- Closes the service opening under a robot's wrist, behind which a motor's plugs are reached.
- Datum: the centre of the lid's seat.
- Seat: flat, in a recess 65 × 57 mm with 7.5 mm corners. The opening within it is 49 × 48 mm, with a bay 28 mm wide that reaches 29.5 mm from the centre at one end.
- Four M3 threads at (±28.5, ±18) mm.
- The wrist's skin lies 3.5 to 3.9 mm above the seat at the screws; nothing may stand out more than 0.5 mm past it.
- The wrist swings at up to 550 °/s, so mass counts.
- Visible, in the wrist's blue. Dry rooms.
- Yearly need: 400.

A flat lid is enough, as the seat is flat and nothing loads it. In 2 mm aluminium it weighs 64 × 56 × 2 × 0.0027 = 19 g; in steel it would be 56 g, on a part that swings fast.

The height fits too: 2 mm of sheet and a 1.65 mm button head make 3.65 mm, which is level with the skin to within about 0.2 mm.

I laser cut it from 5052-H32, tumble the edges and paint it blue. The outline is 64 × 56 mm with 7 mm corners, which leaves a 0.5 mm seam. Four Ø3.4 holes take the screws. They leave only 1.8 mm to the short edges, because the threads stand outside the opening. That is enough for a lid that is only held down.

CAD program (FreeCAD, mm):

```python
"""Wrist lid."""

import FreeCAD as App
import Part
from FreeCAD import Vector
import math


def corners(u, v, at=(0, 0)):
    return [(at[0] + a, at[1] + b) for a, b in ((u, v), (-u, v), (-u, -v), (u, -v))]


CLEAR = {3: 3.4, 4: 4.5, 5: 5.5, 6: 6.6, 8: 9, 10: 11}  # ISO 273
SHEET = 2
WRIST_LID = (64, 56)
WRIST_LID_SCREWS = corners(28.5, 18)


def oblong(u0, u1, v0, v1, r):
    k = r * (1 - math.sqrt(0.5))
    edges = [
        Part.LineSegment(Vector(u0 + r, v0, 0), Vector(u1 - r, v0, 0)),
        Part.Arc(Vector(u1 - r, v0, 0), Vector(u1 - k, v0 + k, 0), Vector(u1, v0 + r, 0)),
        Part.LineSegment(Vector(u1, v0 + r, 0), Vector(u1, v1 - r, 0)),
        Part.Arc(Vector(u1, v1 - r, 0), Vector(u1 - k, v1 - k, 0), Vector(u1 - r, v1, 0)),
        Part.LineSegment(Vector(u1 - r, v1, 0), Vector(u0 + r, v1, 0)),
        Part.Arc(Vector(u0 + r, v1, 0), Vector(u0 + k, v1 - k, 0), Vector(u0, v1 - r, 0)),
        Part.LineSegment(Vector(u0, v1 - r, 0), Vector(u0, v0 + r, 0)),
        Part.Arc(Vector(u0, v0 + r, 0), Vector(u0 + k, v0 + k, 0), Vector(u0 + r, v0, 0)),
    ]
    return Part.Face(Part.Wire([e.toShape() for e in edges]))


def centred(size, r):
    return oblong(-size[0] / 2, size[0] / 2, -size[1] / 2, size[1] / 2, r)


def flat_piece(outline, thickness, *holes):
    """A flat piece with groups of round holes, each (diameter, points)."""
    piece = outline.extrude(Vector(0, 0, thickness))
    for d, points in holes:
        for x, y in points:
            piece = piece.cut(Part.makeCylinder(d / 2, thickness + 2, Vector(x, y, -1)))
    return piece


result = flat_piece(centred(WRIST_LID, 7), SHEET, (CLEAR[3], WRIST_LID_SCREWS))
Part.show(result)
```
